A robot's base axis turns slightly more than one revolution. A loose steel block follows its last part and is caught at each end. You design the track that guides and catches it.

Heights count from the base's two seats, radii from the vertical axis. The seats lie at radius 238.5, 21° either side of the middle, each with a 10 mm dowel between two M10, 32 mm apart. The block is 38.7 wide, 41.7 high and 80 long, runs at mean radius 238.5 and travels 22° each way. At each end it meets a rubber buffer 32 × 41 × 106 mm, centred at radius 228 and held by one M8 screw. The buffer bulges when hit and must be changeable with the column in place.

An 8 mm keeper plate with eight M8 on radius 266, 7.5° apart, covers the block's outer edge. The base's drum ends at radius 210. A lug under the column's skirt passes over radii 212 to 230 at height 70, and pushes the block by a nose that stands up to height 83. The skirt reaches out to radius 248, and its underside is at height 87 at the lowest. The blow is 26 kN. Quantity: 1,500 a year, in a wet hall.

The block needs a long curved channel with strong ends. Milling that from solid would waste most of the plate, so at 1,500 a year I cast it in a metal die, in A356, harden it to T6, then mill both sides and paint it.

The channel is 39 mm wide, which gives the block 0.3 mm of play. Its floor lies 25 mm above the seats and its top at 67 mm, 3 mm under the passing lug.

Each end wall is 24 mm thick, and 27 mm at its root. The buffer pushes 21 mm above the floor: 26 kN × 21 mm on a root 65 mm wide gives about 70 MPa. The bay's floor, which overhangs the seat, works harder: 26 kN × 35 mm on a section 63 mm wide and 28 mm thick gives 110 MPa, and the pull itself adds 15, with the sill's help left out. A356 in the T6 state yields at about 185 MPa, so it holds; as cast, it yields at about 90 MPa, and the floor would stay bent. The buffer bays are open inward and upward, with only an 18 mm sill outside, so the rubber can bulge. To change a buffer, you lift it over the sill, which brings its top to height 84, 3 mm under the skirt, and draw it outward.

The M10 heads are sunk below the channel floor, out of the block's way. The dowel holes are 0.1 mm oversize, so that the track goes over both pins despite scatter in their spacing.

The model, in FreeCAD:

```python
"""A1 stop track."""

import math
import FreeCAD as App
import Part
from FreeCAD import Vector


def pos(x, y, z=0):
    return App.Placement(Vector(x, y, z), App.Rotation())


def up(z):
    return pos(0, 0, z)


def spin(angle):
    return App.Placement(Vector(), App.Rotation(Vector(0, 0, 1), angle))


FLIP = App.Placement(Vector(), App.Rotation(Vector(1, 0, 0), 180))


def lifted(places, z):
    return [place * up(z) for place in places]


PITCH = {8: 1.25}
DOWEL, DOWEL_DEPTH = 10, 12
SLIP = 0.1
CLEAR = {8: 9, 10: 11}
HEAD = {10: 16}
RUN_OUT = 3  # pitches drilled beyond a blind thread
STOCK = 3  # on the machined faces of castings

TRACK_R = 238.5
TRACK_FEET = [spin(angle) * pos(TRACK_R, 0) for angle in (-21, 21)]  # each has a dowel between two screws
TRACK_SCREWS = [foot * pos(0, y) for foot in TRACK_FEET for y in (-16, 16)]
BUTTRESS_DRAFT = 1.1
TRACK_EDGES, TRACK_HEIGHT, TRACK_FLOOR, TRACK_GRIP, TRACK_END = (213, 276), 67, 25, 14, 24
CHANNEL = 39
CHANNEL_CORNER = 10.5
TRAILER_HALF, TRAILER_TRAVEL = 22.5, 22  # degrees from its middle to a buffer's as they touch, and to each side
TRACK_SWEEP, TRACK_CAST = TRAILER_HALF + TRAILER_TRAVEL, TRACK_HEIGHT + STOCK
TRACK_RIMS = ((206, 246, 70), (240, 280, TRACK_SWEEP))  # faced under the lug and under the keeper: radii, and degrees to each side
A1_BUFFER = (32, 41, 106)
A1_BUFFER_R = 228
A1_BUFFER_HALF = A1_BUFFER[2] / 2
TRACK_BAYS = {side: spin(side * TRACK_SWEEP) * pos(A1_BUFFER_R, side * A1_BUFFER_HALF, TRACK_FLOOR) for side in (-1, 1)}  # at the foot of each end wall
BAY_LENGTH, BAY_SILL = A1_BUFFER[2] + 4, 18
KEEPER_SCREWS = [spin(7.5 * (k - 3.5)) * pos(266, 0) for k in range(8)]


def placed(tool, places):
    return [tool.transformed(place.toMatrix()) for place in places]


def revolved(points):
    """A solid of revolution through (radius, z) points."""
    outline = [Vector(r, 0, z) for r, z in points]
    face = Part.Face(Part.makePolygon(outline + outline[:1]))
    return face.revolve(Vector(0, 0, 0), Vector(0, 0, 1), 360)


def drill_point(d, angle=140):
    return d / 2 * math.tan(math.radians(90 - angle / 2))


def flat(at, width, height, corner, above):
    """A milled face, and how much stands over it."""
    layer = Part.makeBox(width, height, above + 1, Vector(-width / 2, -height / 2, 0))
    upright = [e for e in layer.Edges if e.BoundBox.ZLength > above]
    return layer.makeFillet(corner - 0.01, upright).transformed(at.toMatrix())


def drilled(places, d, depth):
    return placed(Part.makeCylinder(d / 2, depth, Vector(0, 0, -depth)), places)


def sunk(places, d, above):
    """A counterbore or spot face whose floor is at the place."""
    return placed(Part.makeCylinder(d / 2, above + 1), places)


def tapped(places, size, depth):
    core, floor = size - PITCH[size], -depth - RUN_OUT * PITCH[size]
    tool = revolved([(0, 0), (size / 2, 0), (size / 2, -depth), (core / 2, -depth),
                     (core / 2, floor), (0, floor - drill_point(core))])
    return placed(tool, places)


def dowel_holes(places, play=0):
    d, depth = DOWEL + play, DOWEL_DEPTH + 0.5
    core = d - 0.2
    tool = revolved([(0, 0), (d / 2, 0), (d / 2, -depth), (core / 2, -depth),
                     (core / 2, -depth - 1), (0, -depth - 1 - drill_point(core))])
    return placed(tool, places)


def arc_outline(z, inner, outer, half, back=0, corner=0):
    """A part of a ring; its ends stand back from the radii at half to each side, and parallel to them."""

    def rounding(radius, way, side):
        """Start on the arc, middle, and end on the straight end of one rounded corner."""
        y = -back - corner
        centre = Vector(math.sqrt((radius - way * corner) ** 2 - y ** 2), side * y, 0)
        out = Vector(centre).normalize() * way
        across = Vector(0, side, 0)
        middle = (out + across).normalize()
        return [spin(side * half).multVec(centre + d * corner) + Vector(0, 0, z) for d in (out, middle, across)]

    far_0, far_1 = rounding(outer, 1, -1), rounding(outer, 1, 1)
    near_0, near_1 = rounding(inner, -1, -1), rounding(inner, -1, 1)
    curves = [Part.Arc(far_0[0], Vector(outer, 0, z), far_1[0])]
    if corner:
        curves.append(Part.Arc(*far_1))
    curves.append(Part.LineSegment(far_1[2], near_1[2]))
    if corner:
        curves.append(Part.Arc(*near_1[::-1]))
    curves.append(Part.Arc(near_1[0], Vector(inner, 0, z), near_0[0]))
    if corner:
        curves.append(Part.Arc(*near_0))
    curves.append(Part.LineSegment(near_0[2], far_0[2]))
    if corner:
        curves.append(Part.Arc(*far_0[::-1]))
    return Part.Wire([curve.toShape() for curve in curves])


def track_skin():
    inner, outer = TRACK_EDGES
    back = -A1_BUFFER_HALF - TRACK_END - STOCK - 1
    lean = (TRACK_CAST + STOCK) * math.tan(math.radians(BUTTRESS_DRAFT))
    bottom = arc_outline(-STOCK, inner, outer, TRACK_SWEEP, back, 5)
    top = arc_outline(TRACK_CAST, inner + lean, outer - lean, TRACK_SWEEP, back + lean, 5 - lean)
    return Part.makeLoft([bottom, top], True, True)


track = track_skin()
for rim in TRACK_RIMS:
    track = track.cut(Part.Face(arc_outline(TRACK_HEIGHT, *rim)).extrude(Vector(0, 0, 2 * STOCK)))
channel = arc_outline(TRACK_FLOOR, TRACK_R - CHANNEL / 2, TRACK_R + CHANNEL / 2, TRACK_SWEEP, -A1_BUFFER_HALF, CHANNEL_CORNER)
track = track.cut(Part.Face(channel).extrude(Vector(0, 0, TRACK_HEIGHT))).removeSplitter()

# hold it for milling
TRACK_TOOLING = drilled([bay * pos(27, side * TRACK_END / 2, TRACK_CAST - TRACK_FLOOR) for side, bay in TRACK_BAYS.items()], 9, TRACK_CAST + STOCK)
TRACK_CUTS = [
    *[[flat(foot * FLIP, 110, 70, 11, 2 * STOCK)] for foot in TRACK_FEET],
    # Each bay is open inward, upward and over a low sill: its buffer bulges freely, and is lifted out under the skirt.
    *[[flat(bay * pos(x, -side * BAY_LENGTH / 2, z), 50, BAY_LENGTH, CHANNEL_CORNER, TRACK_CAST - TRACK_FLOOR - z)]
      for side, bay in TRACK_BAYS.items() for x, z in ((-14, 0), (30, BAY_SILL))],
    *[[flat(bay * pos(0, side * (TRACK_END + 12), 10), 100, 24, 11, TRACK_CAST - TRACK_FLOOR - 10)] for side, bay in TRACK_BAYS.items()],
    sunk(lifted(TRACK_SCREWS, TRACK_GRIP), HEAD[10] + 3, TRACK_FLOOR - TRACK_GRIP),
    drilled(lifted(TRACK_SCREWS, TRACK_GRIP), CLEAR[10], TRACK_GRIP),
    dowel_holes([foot * FLIP for foot in TRACK_FEET], SLIP),
    tapped(lifted(KEEPER_SCREWS, TRACK_HEIGHT), 8, 20),
]
TRACK_JIG_HOLES = [
    Part.makeCylinder(CLEAR[8] / 2, TRACK_END + 0.5, Vector(0, side * TRACK_END, A1_BUFFER[1] / 2 + 0.5), Vector(0, -side, 0)).transformed(bay.toMatrix())
    for side, bay in TRACK_BAYS.items()
]
for tools in [TRACK_TOOLING, *TRACK_CUTS, TRACK_JIG_HOLES]:
    track = track.cut(tools)

result = track
Part.show(result)
```
